Please design the plate under the lower goods cabin of a delivery robot; 3,000 a year.

Datum: the robot's centre line at the height of the supports' tops; y to the rear. The plate lies on seven posts at (±70, −130), (±88, 70), (±110, 138) and (0, −35). On each side stands a 2 mm steel frame with its inner face at x ±172. It has 4.5 mm holes at y −55 and 90, 14 mm up, and can take a locating slot at y 120. The plate also spaces the two frames.

A plastic tub, 320 mm wide inside, stands on it and is held by M3 screws at (±120, ±100). A moulding stub sticks out under the tub's middle. Goods weigh up to 150 N, on a footprint of 250 × 200 mm. The plate must stay within a radius of 230 mm at the front. It is dry indoors, but a spill may reach it.

The posts carry the weight, so the plate only has to bridge between them and square up the frames. 2 mm aluminium 5052-H32 does both, and needs no coating against a spill. If all 150 N lie across the longest gap, 220 mm, on a strip 200 mm wide, the stress is 150 × 220 / 8 / (200 × 2² / 6) = 31 MPa.

It is cut by laser and folded; dies for one plate would not pay at 3,000 a year. Each side turns up 20 mm over a length of 210 mm, against the frame, with two pressed-in M4 nuts for screws from outside. At y 120 an 8 mm tongue with a pointed end enters the frame's slot and finds the position before any screw goes in.

Four 4.2 mm holes take pressed-in M3 nuts for the tub, and a 20 mm hole in the middle clears its stub. The front corners are cut back to a radius of about 223 mm.

CAD program (CadQuery, mm):

```python
"""Floor plate. Here z counts from the ground: the posts' tops, the brief's datum, lie at z = 366."""

import math
import cadquery as cq


def corners(wide, deep, x=0, y=0):
    return [(x + i * wide / 2, y + j * deep / 2) for i in (-1, 1) for j in (-1, 1)]


SIDES = (1, -1)
UP = (0, 0, 1)
PLATE, SHEET, BEND_R = 4, 2, 2
CLINCH = {3: (4.2, 6.3, 1.5), 4: (5.4, 7.9, 2), 6: (8.7, 11, 4)}  # self-clinching nuts: hole, body, height
FRAME_X = 172
CHASSIS_Z = 100
PILLAR_H = 119
TRAY_Z = CHASSIS_Z + PLATE + PILLAR_H
DECK_Z = TRAY_Z + PLATE + PILLAR_H
POST = (7.1, 20)  # self-clinching standoff M4
FLOOR_Z = DECK_Z + POST[1]
SHELF_SCREW_Y = (-55, 90)
SHELF_SCREW_UP = 14
TENON_Y = 120
TENON_W = 8
LINER_SCREWS = corners(240, 200)


def symmetric(points):
    return [*points, *((-u, v) for u, v in reversed(points))]


def flange(start, out, up, width, reach, thick=SHEET, radius=BEND_R):
    """A bend and its leaf. start: the middle of the bend's beginning, on its inside; reach: to the leaf's end, from the inside face."""
    outer = radius + thick
    c = math.sqrt(0.5)
    return (
        cq.Workplane(cq.Plane(start, out, cq.Vector(out).cross(cq.Vector(up))))
        .moveTo(0, 0)
        .threePointArc((radius * c, radius - radius * c), (radius, radius))
        .lineTo(radius, reach)
        .lineTo(outer, reach)
        .lineTo(outer, radius)
        .threePointArc((outer * c, radius - outer * c), (0, -thick))
        .close()
        .extrude(width / 2, both=True)
    )


def tenon(v):
    """The corners of a tongue with a pointed end, from a plate's edge through the frame."""
    half = [(FRAME_X - SHEET - BEND_R, TENON_W / 2), (FRAME_X + SHEET, TENON_W / 2), (FRAME_X + SHEET + 2, TENON_W / 2 - 2)]
    return [*((x, v - across) for x, across in half), *((x, v + across) for x, across in reversed(half))]


z = FLOOR_Z
front = [(70, -212), (150, -165)]
back = [(130, 165)]
lip_front = -100

half = FRAME_X - SHEET - BEND_R
plate = (
    cq.Workplane("XY", origin=(0, 0, z))
    .polyline(symmetric([*front, (half, -108), *tenon(TENON_Y), (half, 128), *back]))
    .close()
    .extrude(SHEET)
    .edges("|Z")
    .filter(lambda e: abs(e.Center().y - TENON_Y) > TENON_W / 2 + 1)
    .fillet(3)
    .faces(">Z")
    .workplane(origin=(0, 0, 0))
    .hole(20)  # room for the liner's sprue mark
    .pushPoints(LINER_SCREWS)
    .hole(CLINCH[3][0])
)
for s in SIDES:
    plate = plate.union(flange((s * half, (lip_front + 110) / 2, z + SHEET), (s, 0, 0), UP, 110 - lip_front, 20))

shelf_holes = (
    cq.Workplane("YZ", origin=(0, 0, z + SHELF_SCREW_UP))
    .pushPoints([(y, 0) for y in SHELF_SCREW_Y])
    .circle(CLINCH[4][0] / 2)
    .extrude(200, both=True)
)

result = plate.cut(shelf_holes)
```
